A lamp-seeking head compares four light sensors. Two crossed vanes shade them when the aim is off; this is the vertical one. The origin is the centre of the cross, on the front face of a 3 mm mounting plate.

- Sensors lie flush with that face, centred at (±7.5, ±7) mm, 5.1 mm wide in x and 4.3 mm high.
- A lamp 15 degrees off to the side must shade part of a sensor.
- The plate has a mortise 3.25 mm wide and 8.25 mm high at the origin. Behind it lies a 1.6 mm circuit board with a slot 3.6 x 8.6 mm, which this part must locate.
- The other vane, 3 mm thick, is pushed on from the front and needs the space beyond 10 mm from the plate at the middle.
- A solar panel begins 14 mm below the origin.

Make 3,000 a year, for indoor use.

Shade has to cross 3.45 mm from the vane's face to the nearest sensor edge. At 15 degrees that takes a height of 3.45 / tan 15 = 12.9 mm. I make it 20 mm, so that the shade covers 1.9 mm of the sensor and not just its rim.

The vane is 26 mm long, which spans both sensors and stops 1 mm short of the panel. It is laser cut from 3 mm plywood, with 3 mm radii on the outer corners.

A single tenon, 8 mm wide and 4.6 mm long, passes through plate and board and ends flush with the board's back. It therefore lines the sensors up with the cross.

The halving slot is 3.25 mm wide and open at the front. It starts 9.9 mm up, so the second vane drops in after this one is glued.

The part in CadQuery (millimetres):

```python
"""Upright vane, drawn lying flat.

Here x runs up the plate (the brief's y) and y runs forward from its front face.
The thickness is z = 0 to 3, so the centre of the cross is at (0, 0, 1.5).
"""

import cadquery as cq

T = 3
PLAY = 0.25
VANE_H, VANE_L, VANE_R = 20, 26, 3
VANE_TENON = 8
PCB_T = 1.6

vane = (
    cq.Workplane("XY")
    .box(VANE_L, VANE_H, T, centered=(True, False, False))
    .edges("|Z and >Y")
    .fillet(VANE_R)
)

tenon = cq.Workplane("XY").rect(VANE_TENON, 2 * (T + PCB_T)).extrude(T)
slot = (
    cq.Workplane("XY")
    .center(0, VANE_H)
    .rect(T + PLAY, VANE_H + PLAY)
    .extrude(T)
)

result = vane.union(tenon).cut(slot)
```
